Upper half of a slide-in lithium battery pack for a portable tool. The user grips it to pull the pack out. Datum: a corner of the pack, z = 0 at the joint with the lower half.

- Joint outline (x, y): (0,0), (119,0), (119,27), (84,27), (84,118), (0,118), corners 2.5 mm
- The bay's roof is at z = 16.3
- Cells: x = 9.7 to 75.3, y = 3.5 to 114.5, top at z = 12.7; their board: x = 2.7 to 9.7, y = 23.5 to 101.5
- Screw bosses in the lower half, for 2.2 × 6.5 mm thread-forming screws with 4.2 mm heads: (4.5,16), (114.5,6), (79.5,32), (4.5,109), (79.5,96)
- A charge jack, 8 mm wide, leaves at x = 106, y = 0; a power socket, 12 mm wide, at x = 107.5, y = 27. In the wall both reach z = 5, and they have to be held by the two halves
- A flat gauge lead crosses the joint at x = 44, y = 0
- A label of about 55 × 63 mm goes on top
- Flame rating V-0; 3,000 a year

The joint outline and the bay set the envelope, so the work lies in closing the pack with few parts. It is a moulded PC-ABS V0 tray, 16 mm high, which leaves 0.3 mm under the bay's roof. Walls and roof are 1.8 mm, and the cells have 1.5 mm above them.

The screws are only 6.5 mm long, so their heads have to sit near the joint. Five towers of 7.2 mm come down to it. Each has a 4.7 mm well that stops 1.8 mm above the joint, where the head bears. The towers also stiffen the tray where a hand squeezes it.

Notches in the edge fit round the jack and the socket, which are trapped when the halves close and need no screws of their own. A third notch, 4 mm wide and 1.2 mm high, passes the gauge's lead.

The label lies in a recess 56 × 64 mm and 0.3 mm deep, so its edges don't catch as the pack slides. Walls have 1° of draft, and the top edge is rounded by 1.2 mm.

CAD program (CadQuery, mm):

```python
"""Pack top. The datum corner lies at x = -54, y = -66, z = 13.5 here."""

import cadquery as cq

DRAFT = 1
PASS = 2.5
PACK = [(-54, -66), (65, -66), (65, -39), (30, -39), (30, 52), (-54, 52)]
PACK_SEAM = 13.5
PACK_TOP = 29.5
PACK_SCREWS = [(-49.5, -50), (60.5, -60), (25.5, -34), (-49.5, 43), (25.5, 30)]
JACK_X = 52
JACK_Z = 14.5
GAUGE_TAIL = -10
SOCKET_X = 53.5
LABEL = (-43, 13, -39, 25)


def level(z):
    return cq.Workplane("XY", origin=(0, 0, z))


def pack_outline(r, inset=0):
    """The pack's outline with rounded corners, moved inward by the inset."""
    left, front = PACK[0]
    points = [
        (x + inset if x == left else x - inset, y + inset if y == front else y - inset)
        for x, y in PACK
    ]
    return cq.Sketch().polygon(points + points[:1]).vertices().fillet(r)


def pack_half(z):
    return (
        level(PACK_SEAM)
        .placeSketch(pack_outline(2.5))
        .extrude(z - PACK_SEAM, taper=DRAFT)
        .faces(">Z")
        .edges()
        .fillet(1.2)
    )


def pack_towers():
    x, y = PACK_SCREWS[1]
    start = level(PACK_TOP - 1.5)
    height = PACK_TOP - 1.5 - PACK_SEAM
    towers = start.pushPoints(PACK_SCREWS).circle(7.2 / 2).extrude(-height, taper=0.5)
    rib = start.center(x, y - 2.4).rect(6.6, 4.8).extrude(-height, taper=0.5)
    return towers.union(rib)


def pack_notch(x, wide, y):
    """The jack and the socket are trapped between the halves."""
    return (
        cq.Workplane("XZ", origin=(0, y, 0))
        .polyline([
            (x - wide / 2 - 0.1, PACK_SEAM),
            (x - wide / 2, JACK_Z - 4),
            (x + wide / 2, JACK_Z - 4),
            (x + wide / 2 + 0.1, PACK_SEAM),
            (x + wide / 2, JACK_Z + 4),
            (x - wide / 2, JACK_Z + 4),
        ])
        .close()
        .extrude(3, both=True)
    )


# recess for the label
x0, x1, y0, y1 = LABEL
label = (
    level(PACK_TOP)
    .center((x0 + x1) / 2, (y0 + y1) / 2)
    .rect(x1 - x0, y1 - y0)
    .extrude(-0.3)
    .edges("|Z")
    .fillet(1)
)

cavity = (
    level(PACK_SEAM)
    .placeSketch(pack_outline(0.7, 1.8))
    .extrude(PACK_TOP - 1.8 - PACK_SEAM, taper=DRAFT)
)

screw_heads = (
    level(PACK_TOP)
    .pushPoints(PACK_SCREWS)
    .circle(4.7 / 2)
    .extrude(-(PACK_TOP - PACK_SEAM - 1.8), taper=0.5)
)
screw_holes = (
    level(PACK_SEAM)
    .pushPoints(PACK_SCREWS)
    .circle(PASS / 2)
    .extrude(PACK_TOP - PACK_SEAM)
)

# for the gauge's tail
tail = level(PACK_SEAM).center(GAUGE_TAIL, PACK[0][1]).rect(4, 6).extrude(1.2)

result = (
    pack_half(PACK_TOP)
    .cut(label)
    .cut(cavity)
    .union(pack_towers())
    .cut(screw_heads)
    .cut(screw_holes)
    .cut(tail)
    .cut(pack_notch(JACK_X, 8, PACK[0][1]))
    .cut(pack_notch(SOCKET_X, 12, PACK[2][1]))
)
```
